The slow shaft of a worm gearbox is hollow, and the machine's own shaft is keyed into it. This part is that hollow shaft, and it carries the toothed bronze ring. All distances are from the ring's middle, the same on both sides unless stated.

- Machine shaft: 25 mm, bore H8, key 8 mm wide, keyway to 28.3 mm; total length 112 mm.
- Bronze ring: seat of 82 mm from -10 to +5; an inward flange from +5 to +10 with a 58 mm bore and twelve 6.6 mm holes on a 68 mm circle, for M6 x 16 screws.
- Ball bearings 45 x 75 x 16 from 28.5 to 44.5; inner rings 54.6 mm across.
- Lip seals for a 45 mm shaft from 46.5 to 54.5.
- Torque 130 Nm either way; 3.5 kN across one end; 56 rpm.
- The ring warms to about 87 °C and may loosen on its seat.
- Quantity: 30,000 a year.

A disc on a long hollow barrel would waste much bar, so I cast it in ductile iron round a sand core and turn it.

The bore is finished only on a 36 mm land at each end. The middle stays as cored, 28 mm wide. With a key through both lands, 130 Nm at 12.5 mm is 10.4 kN on 72 x 3 mm, or 48 MPa.

The disc is 10 mm thick, so the M6 screws have 10 mm of thread. It is ground to 82.06 mm, up to 0.06 mm tight, only to centre the ring. The screws carry the torque: at 5.2 kN each they hold 12 x 5.2 kN x 0.12 x 0.034 m = 255 Nm, fit or no fit.

Shoulders of 52 mm stop the bearings and stay within their inner rings. The seal tracks are 44.9 mm, so each bearing passes over its track freely and presses only on its own journal. In the grinding relief beside each shoulder, 5.9 mm of wall is left at the keyway's corners.

The model, in build123d:

```python
"""Wheel hub."""

import math
from build123d import *

BLEND = 1.5
LEAD_IN = 0.7
SPIGOT_END = 56
BORE, BORE_LAND, KEY_W, KEY_TO = 25, 36, 8, 15.8  # H8, keyway DIN 6885
BORE_RELIEF = 28  # cored; the wall round it feeds both ends of the casting
RELIEF_SLOPE = (BORE_RELIEF - BORE) / 2
B6009 = (45, 75, 16, 54.6)
OUT_SEAL = (45, 65, 8)
TIGHT = 0.015  # m5 journals
TRACK_EASE = 0.1  # seal tracks lie this far under size (h11), so the bearings pass over them freely
HUB_SHOULDER, SHIM = 28.5, 0.5  # each shim is picked to take up its bearing's end play
SEAT_FLOOR = HUB_SHOULDER + B6009[2] + SHIM
RIM_TIGHT = 0.06
DISC_D, DISC_W, SHOULDER_D, RIM_CIRCLE = 82, 10, 52, 68


def polar(r, angle):
    return r * math.cos(math.radians(angle)), r * math.sin(math.radians(angle))


def circle_of(d, count, start=0):
    return [polar(d / 2, start + k * 360 / count) for k in range(count)]


RIM_SCREWS = circle_of(RIM_CIRCLE, 12)  # they carry all the torque, as the warm bronze grows off its seat


def turned(profile):
    """A body of revolution about Z, from (radius, z) corners."""
    with BuildPart() as body:
        with BuildSketch(Plane.XZ):
            Polygon(*profile)
        revolve(axis=Axis.Z)
    return body.part


def both_ends(half):
    return turned(half + [(r, -z) for r, z in reversed(half)])


def undercut(r, shoulder, way):
    """The grinding relief at the foot of a journal, DIN 509 E"""
    return [(r - 0.3, shoulder), (r - 0.3, shoulder + way * 1.4), (r, shoulder + way * 2.5)]


def hub_profile():
    """Half of the hollow shaft's outline: the disc that carries the rim, barrel, journal and seal track."""
    seat, shoulder, journal, track = (DISC_D + RIM_TIGHT) / 2, SHOULDER_D / 2, (B6009[0] + TIGHT) / 2, (OUT_SEAL[0] - TRACK_EASE) / 2
    return [(seat, DISC_W / 2 - LEAD_IN), (seat - LEAD_IN, DISC_W / 2), (shoulder + BLEND, DISC_W / 2), (shoulder, DISC_W / 2 + BLEND), (shoulder, HUB_SHOULDER),
            *undercut(journal, HUB_SHOULDER, 1), (journal, HUB_SHOULDER + B6009[2]), (track, SEAT_FLOOR), (track, SPIGOT_END - 1.2), (track - 0.7, SPIGOT_END), (0, SPIGOT_END)]


relief = SPIGOT_END - BORE_LAND
with BuildPart() as hub:
    add(both_ends(hub_profile()))
    add(both_ends([(BORE_RELIEF / 2, relief - RELIEF_SLOPE), (BORE / 2, relief), (BORE / 2, SPIGOT_END - 1), (BORE / 2 + 1, SPIGOT_END), (0, SPIGOT_END)]), mode=Mode.SUBTRACT)
    Box(KEY_TO, KEY_W, 2 * SPIGOT_END, align=(Align.MIN, Align.CENTER, Align.CENTER), mode=Mode.SUBTRACT)
    with Locations(*RIM_SCREWS):
        Hole(3)  # M6

result = hub.part
```
